A battery drawer of about 50 kg slides out at the rear of a lifting magnet between two guides, which keep it straight, hold it down and stop it. Take x from the magnet's middle, negative to the rear, y from the drawer's centre line and z from the deck. The drawer's runner has its outer face at y = 136 mm. A 6 mm pin stands out of it to y = 142 at z = 15; it is at x = 172 with the drawer home, and must be stopped after 518 mm. The deck has M6 threads, 14 mm deep, at y = 150 and x = -305, -80 and 160. The drawer's front lies against x = -357 and has a 6.6 mm hole at y = 150, z = 15, to lock it home. Cable clips begin at y = 160, and part of the drawer passes over at z = 42. We need 120 a year, for a damp housing.

One grooved bar can do all three jobs. It is aluminium 6061-T6, milled from flat bar: 540 mm long, 30 mm high and 20 mm wide. Its inner face at y = 137 leaves the runner 1 mm of play, and its outer face stays 3 mm from the cable clips.

The groove is 8 mm wide and 6 mm deep. The 6 mm pin reaches 5 mm into it, so it can't lift out when someone leans on the open drawer. The groove is open at the inner end and closed at the rear with a round end that stops the pin at x = -346, after 518 mm.

Three 6.6 mm holes pass down through the bar to the deck's threads. At 13 mm from the inner face they leave 3.7 mm of metal beside the groove. An M6 thread in the rear end, 14 mm deep, takes the screw that locks the drawer's front.

The model, in build123d:

```python
"""Drawer guide. Its groove is shut at the rear.

It is drawn lying on its inner face: X is the magnet's, Z runs outward from y = 137,
and Y runs along its height from the middle, which is 15 mm above the deck.
"""

from build123d import *

TAP_DEPTH = {4: 12, 6: 14, 8: 19, 10: 21, 12: 24, 16: 34}  # blind threads by size
CLEAR = {3: 3.4, 4: 4.5, 5: 5.5, 6: 6.6, 8: 9, 10: 11, 12: 13.5, 16: 17.5}  # ISO 273 medium
SHEET = 2
PANEL_X = 381
SILL_BACK = 22
RUNNER_H = 30
RUNNER_NOSE = 183
TRACK_W = 20
TRACK_SCREW_XS = (-305, -80, 160)
TRACK_SCREW_IN = 13
GROOVE_W, GROOVE_DEPTH, GROOVE_END = 8, 6, -345
RUNNER_TAIL = SILL_BACK + SHEET - PANEL_X
UP = (Align.CENTER, Align.CENTER, Align.MIN)


def blind_hole(at, into, d, depth):
    """A flat-bottomed hole from a point, as a solid to subtract."""
    return Solid.make_cylinder(d / 2, depth, Plane(at, z_dir=into))


def drawer_bar(width):
    """The bar lies along X, with its inner face on z = 0; turned over, the guide serves the other side."""
    with BuildPart() as bar:
        with Locations(((RUNNER_TAIL + RUNNER_NOSE) / 2, 0)):
            Box(RUNNER_NOSE - RUNNER_TAIL, RUNNER_H, width, align=UP)
    return bar.part


with BuildPart() as guide:
    add(drawer_bar(TRACK_W))
    with BuildSketch():
        with Locations(((GROOVE_END + RUNNER_NOSE) / 2, 0)):
            SlotCenterToCenter(RUNNER_NOSE - GROOVE_END, GROOVE_W)
    extrude(amount=GROOVE_DEPTH, mode=Mode.SUBTRACT)
    add([blind_hole((x, -RUNNER_H / 2, TRACK_SCREW_IN), (0, 1, 0), CLEAR[6], RUNNER_H) for x in TRACK_SCREW_XS], mode=Mode.SUBTRACT)
    add(blind_hole((RUNNER_TAIL, 0, TRACK_SCREW_IN), (1, 0, 0), 6, TAP_DEPTH[6]), mode=Mode.SUBTRACT)

result = guide.part
```
